The power connector of a servo motor stands on a hollow pedestal on the frame. Datum: the frame's flat top, under the connector's axis; x rearward, z up.

- Frame: M4 threads at x ±5, y ±12; 14 mm lead hole at x 10, with a bush whose flange is 15.2 mm across and stands 0.8 mm high; M4 earth screw at x -10.5. The flat is 63 mm wide and ends at x 24.
- Connector: flange 38 mm square, four M3 screws 29.4 mm apart, upright; its rear barrel is 30 mm across and its solder cups reach 10.5 mm below the flange. Its seat may be at most 40 mm up. A 1 mm rubber gasket lies under its flange.
- Four leads, 2.4 mm thick, lie coiled inside, so that the connector can be lifted out.
- A 1.5 mm foam gasket seals the foot and must be squeezed to 1 mm, whatever the screws' torque.
- Neighbours begin at x -47 and x 36.
- Oil mist, IP65. 12,000 a year.

The shape is a box with thin walls, bosses and a sloping front, so it is die-cast in A380. Only the foot, the top and the holes are machined.

The foot is 49 by 41.5 mm and the body 28 mm high. A well 34 mm square holds the coiled leads; a boss in each corner takes an M3 thread 8 mm deep. The floor is 3.5 mm thick, with a window of 31 by 14 mm over the lead hole and the earth screw.

The four M4 screws sit inside the well. Their holes need no seals of their own, because gasket and connector enclose them. They pass through two rails that stand 1 mm below the foot and rest on the frame. Metal meets metal there, so the foam always ends at 1 mm.

The front slopes back above the foot. Pockets 14 mm deep under the slope and the bosses take out much of the thick metal. Above them the bosses are cast solid, up to 9 mm thick against walls of 3 to 4 mm, so they may be porous: cut up one of the first castings to see that the M3 threads are sound.

CAD program (build123d, mm):

```python
"""Pedestal."""

import math
from build123d import *

TAP_DRILL = {3: 2.5, 4: 3.3, 5: 4.2}
PITCH = {3: 0.5, 4: 0.7, 5: 0.8}
CLEAR = {3: 3.4, 4: 4.5, 5: 5.5}
DRILL_POINT = 140
STOCK = 0.6  # on the cast faces that are machined
DRAFT_OUT, DRAFT_IN = 1.5, 3
FLOOR_FILLET = 0.8
STOP_H = 1
SIDE = 130
SHELL_TAP = 8
WELL_W, WELL_BOSS_R = 34, 3  # well under the receptacle
PEDESTAL_H, PEDESTAL_W, PEDESTAL_FRONT, PEDESTAL_REAR = 28, 41.5, 28, 21
PEDESTAL_KNEE, PEDESTAL_TOP_FRONT, PEDESTAL_R = 6, 19.5, 2
PEDESTAL_FLOOR, WINDOW_L, WINDOW_W = 3.5, 31, 14
PEDESTAL_SCREW_X, PEDESTAL_SCREW_Y, RAIL_L, RAIL_W = 5, 12, 24, 6  # four M4 inside, through two rails that stand on the frame
CORING_X, CORING_L, CORING_W, CORING_LEG, CORING_H, CORING_REAR = -23.5, 4.8, 36, 10, 14, 16  # pockets in the foot
SHELL_HOLES = 29.4
SHELL_SPOTS = [(i * SHELL_HOLES / 2, j * SHELL_HOLES / 2) for i in (-1, 1) for j in (-1, 1)]
PEDESTAL_SPOTS = [(i * PEDESTAL_SCREW_X, j * PEDESTAL_SCREW_Y) for i in (-1, 1) for j in (-1, 1)]
UNDER_FACE = (Align.CENTER, Align.CENTER, Align.MAX)


def half_section(points):
    """A closed outline of (radius, z), to be revolved about z."""
    with BuildSketch(Plane.XZ) as section:
        with BuildLine():
            Polyline(*points, close=True)
        make_face()
    return section.sketch


def point_length(d):
    """The length of a drill's cone."""
    return d / 2 / math.tan(math.radians(DRILL_POINT / 2))


def drilled_depth(size, depth):
    """A blind tapped hole is drilled three pitches past its thread."""
    return depth + 3 * PITCH[size]


def tapped_hole(size, depth):
    """A blind tapped hole from z = 0 downward, to be subtracted."""
    core, floor = TAP_DRILL[size] / 2, drilled_depth(size, depth)
    with BuildPart() as hole:
        revolve(half_section([(0, 0), (size / 2, 0), (size / 2, -depth), (core, -depth), (core, -floor), (0, -floor - point_length(2 * core))]), Axis.Z)
    return hole.part


def die_core(face, depth, angle):
    """The core for a cast pocket: it narrows from its mouth, that face, to a rounded floor; depth runs along z."""
    with BuildPart() as core:
        extrude(face, depth, dir=(0, 0, 1))
        draft(core.faces().filter_by(Plane.XY, reverse=True), Plane(face.center(), z_dir=(0, 0, depth)), angle)
        fillet(core.faces().sort_by(Axis.Z)[-1 if depth > 0 else 0].edges(), FLOOR_FILLET)
    return core.part


def foot_cut(stops):
    """What the mill takes from a foot: all under z = 0 but the stops."""
    with BuildPart() as cut:
        Box(SIDE, SIDE, 3 * STOP_H, align=UNDER_FACE)
        extrude(stops, -STOP_H, mode=Mode.SUBTRACT)
    return cut.part


def well_outline():
    """The room under a receptacle, with a boss in each corner for its screws."""
    with BuildSketch() as well:
        Rectangle(WELL_W, WELL_W)
        for x, y in SHELL_SPOTS:
            with Locations((x + math.copysign(WELL_BOSS_R, x), y + math.copysign(WELL_BOSS_R, y))):
                RectangleRounded(4 * WELL_BOSS_R, 4 * WELL_BOSS_R, WELL_BOSS_R, mode=Mode.SUBTRACT)
        fillet(well.vertices().filter_by(lambda v: max(abs(v.X), abs(v.Y)) > WELL_W / 2 - 0.01), 1.2)
    return well.sketch


def pedestal_rails(grow=0):
    """The two stops under the screws."""
    with BuildSketch() as rails:
        with GridLocations(0, 2 * PEDESTAL_SCREW_Y, 1, 2):
            Rectangle(RAIL_L, RAIL_W)
        if grow:
            offset(amount=grow)
    return rails.sketch


def pedestal_coring():
    """The pockets under the slope and the bosses."""
    with BuildSketch(Plane.XY.offset(-STOCK)) as mouth:
        with Locations((CORING_X, 0)):
            Rectangle(CORING_L, CORING_W, align=(Align.MIN, Align.CENTER))
        with Locations([(CORING_X, side * (CORING_W - CORING_L) / 2) for side in (-1, 1)]):
            Rectangle(CORING_LEG, CORING_L, align=(Align.MIN, Align.CENTER))
        fillet(mouth.vertices(), 2)
        with Locations([(CORING_REAR, side * (CORING_W - CORING_L) / 2) for side in (-1, 1)]):
            Circle(CORING_L / 2)
    with BuildPart() as cores:
        add([die_core(face, CORING_H + STOCK, DRAFT_IN) for face in mouth.sketch.faces()])
    return cores.part


def pedestal_casting():
    """The pedestal as it leaves the die, which parts at its foot. Its origin lies under the receptacle, on the foot's face, 1 mm above the frame; x runs to the rear."""
    with BuildPart() as casting:
        with BuildSketch(Plane.XY.offset(-STOCK)):
            with Locations((-PEDESTAL_FRONT, 0)):
                Rectangle(PEDESTAL_FRONT + PEDESTAL_REAR, PEDESTAL_W, align=(Align.MIN, Align.CENTER))
        extrude(amount=PEDESTAL_H + 2 * STOCK, taper=DRAFT_OUT)
        slope = Vector(PEDESTAL_KNEE - PEDESTAL_H, 0, PEDESTAL_FRONT - PEDESTAL_TOP_FRONT)
        split(bisect_by=Plane((-PEDESTAL_FRONT, 0, PEDESTAL_KNEE), z_dir=slope), keep=Keep.BOTTOM)
        fillet(casting.edges().filter_by(Axis.Y).filter_by_position(Axis.Z, 1, PEDESTAL_H / 2), 4 * PEDESTAL_R)
        fillet(casting.edges().filter_by(lambda e: e.bounding_box().size.Z > 1), PEDESTAL_R)
        add(die_core(Pos(0, 0, PEDESTAL_H + STOCK) * well_outline().face(), PEDESTAL_FLOOR - PEDESTAL_H - STOCK, DRAFT_OUT), mode=Mode.SUBTRACT)
        with BuildSketch(Plane.XY.offset(PEDESTAL_FLOOR)):
            RectangleRounded(WINDOW_L, WINDOW_W, 3)  # for the leads and the earth screw
        extrude(amount=-PEDESTAL_FLOOR - STOCK, taper=2 * DRAFT_IN, mode=Mode.SUBTRACT)
        add(pedestal_coring(), mode=Mode.SUBTRACT)
        extrude(Plane.XY.offset(-STOCK) * pedestal_rails(STOCK), -STOP_H, taper=DRAFT_IN)
    return casting.part


with BuildPart() as pedestal:
    add(pedestal_casting())
    add(foot_cut(pedestal_rails()), mode=Mode.SUBTRACT)
    split(bisect_by=Plane.XY.offset(PEDESTAL_H), keep=Keep.BOTTOM)
    with Locations([(x, y, PEDESTAL_FLOOR) for x, y in PEDESTAL_SPOTS]):
        Hole(CLEAR[4] / 2, PEDESTAL_FLOOR + STOP_H)
    with Locations([(x, y, PEDESTAL_H) for x, y in SHELL_SPOTS]):
        add(tapped_hole(3, SHELL_TAP), mode=Mode.SUBTRACT)

result = pedestal.part
```
